- Job: closes the rear of a small battery tractor that turns under a low carrier, and comes off for battery changes.
- Access: for a battery change the tractor is turned half round, so that the cover stands ahead of the carrier and its screws are free from above.
- Datum: floor under the tractor's swivel axis; y points to the rear, z up.
- Front neighbour: a shell that ends at y = 48.
- Fixing points: four M4 threaded spacers at x = ±110, y = 112 and 168, with their tops at z = 171.
- Inside: batteries to x = ±173, y = 231 and z = 109, with leads up to z = 145; a floor pan to x = ±184, y = 229.
- Drive wheels: inner faces at x = ±208, reaching back to y = 55.
- Room: below z = 200, within 325 mm of the swivel axis, and at least 30 mm above the floor.
- Load: knocks and wiping with disinfectant; nobody stands on it.
- Number: 100 a year.

A large, light hood that is made 100 times a year suits vacuum-formed ABS: one simple mould, no paint. The wall is 2.5 mm, which puts the top at 173.5 on spacers that end at 171.

The sides have 3° of draft to leave the mould. The edges are rounded by 18 mm and the rear corners by 75 in plan, so the sheet doesn't thin at sharp corners. Those round corners also keep the sweep to about 305 mm, inside the 325 allowed.

The front edge is trimmed at y = 48.5, half a millimetre behind the shell. The skirt ends 37 mm above the floor. At y = 272 the cover clears the pan and the batteries.

From y = 186 the top falls by 11°, and a channel 60 wide and 7 deep runs along its middle from the front edge. The channel's floor is level, so it runs out on the slope at about y = 224. Four 4.5 mm holes take the screws from above, so the cover comes off without reaching under the tractor.

The part in FreeCAD (millimetres):

```python
"""Rear cover."""

import math
import FreeCAD as App
import Part
from FreeCAD import Vector

SIDES = (-1, 1)


def mirrored(*spots):
    """Each spot on the left and on the right."""
    return [(side * x, *rest) for x, *rest in spots for side in SIDES]


def corners(u, v):
    return mirrored((u, -v), (u, v))


CLEAR = {3: 3.4, 4: 4.5, 5: 5.5, 6: 6.6, 8: 9.0}
BATTERY_Y = 140
WALL = 2.5  # of all formed covers
SKIRT_Z = 37
SEAM_Y = 48
REAR_HALF, REAR_END, REAR_TOP, REAR_CORNER, REAR_SLOPE, CHANNEL = 194, 272, 173.5, 75, (186, 11), (60, 7)  # the slope starts at y and falls by degrees
REAR_SCREWS = corners(110, 28)  # about x = 0, y = BATTERY_Y
DRAFT = 3


def prism(points, way):
    """Extrudes the polygon through the points."""
    return Part.Face(Part.makePolygon(points + points[:1])).extrude(way)


def rear_body(inset=0):
    edge = 18
    low, high = SKIRT_Z - 20, REAR_TOP - edge
    lean = (high - low) * math.tan(math.radians(DRAFT))
    half, front, end = REAR_HALF - edge + 1, SEAM_Y - 40, REAR_END - edge + 1
    radius = REAR_CORNER - edge
    u, v = half - radius, end - radius  # the axes of the rounded corners

    # drafted core, with a quarter cone in each rear corner
    main = prism([Vector(-half, front, low), Vector(half, front, low),
                  Vector(half - lean, front, high), Vector(lean - half, front, high)],
                 Vector(0, v - front, 0))
    back = prism([Vector(-u, v, low), Vector(-u, end, low),
                  Vector(-u, end - lean, high), Vector(-u, v, high)],
                 Vector(2 * u, 0, 0))
    right = Part.makeCone(radius, radius - lean, high - low, Vector(u, v, low), Vector(0, 0, 1), 90)
    left = Part.makeCone(radius, radius - lean, high - low, Vector(-u, v, low), Vector(0, 0, 1), 90)
    left.rotate(Vector(-u, v, low), Vector(0, 0, 1), 90)
    core = main.multiFuse([back, right, left]).removeSplitter()

    start, fall = REAR_SLOPE
    drop = 100 * math.tan(math.radians(fall))
    slope = prism([Vector(-REAR_HALF, start, high), Vector(-REAR_HALF, start + 100, high - drop),
                   Vector(-REAR_HALF, start + 100, REAR_TOP), Vector(-REAR_HALF, start, REAR_TOP)],
                  Vector(2 * REAR_HALF, 0, 0))
    core = core.cut(slope).Solids[0]
    body = core.makeOffsetShape(edge - inset, 1e-4, inter=True, join=0)

    # the channel toward the swivel axis
    half, deep = CHANNEL[0] / 2 + 0.41 * inset, REAR_TOP - CHANNEL[1] - inset
    foot, rim = half - CHANNEL[1], deep + CHANNEL[1] + 20
    channel = prism([Vector(-foot, -30, deep), Vector(foot, -30, deep),
                     Vector(half + 20, -30, rim), Vector(-half - 20, -30, rim)],
                    Vector(0, REAR_END + 40, 0))
    floor_edges = [e for e in channel.Edges
                   if abs(e.CenterOfMass.z - deep) < 1e-3 and abs(e.CenterOfMass.x) > 1]
    channel = channel.makeFillet(4 + inset, floor_edges)
    return body.cut(channel)


cover = rear_body().cut(rear_body(WALL))
cover = cover.common(Part.makeBox(500, 300 - SEAM_Y - 0.5, 220 - SKIRT_Z, Vector(-250, SEAM_Y + 0.5, SKIRT_Z)))
holes = [Part.makeCylinder(CLEAR[4] / 2, 3 * WALL, Vector(x, BATTERY_Y + y, REAR_TOP - 2 * WALL))
         for x, y in REAR_SCREWS]
cover = cover.cut(holes)

result = cover
Part.show(result)
```
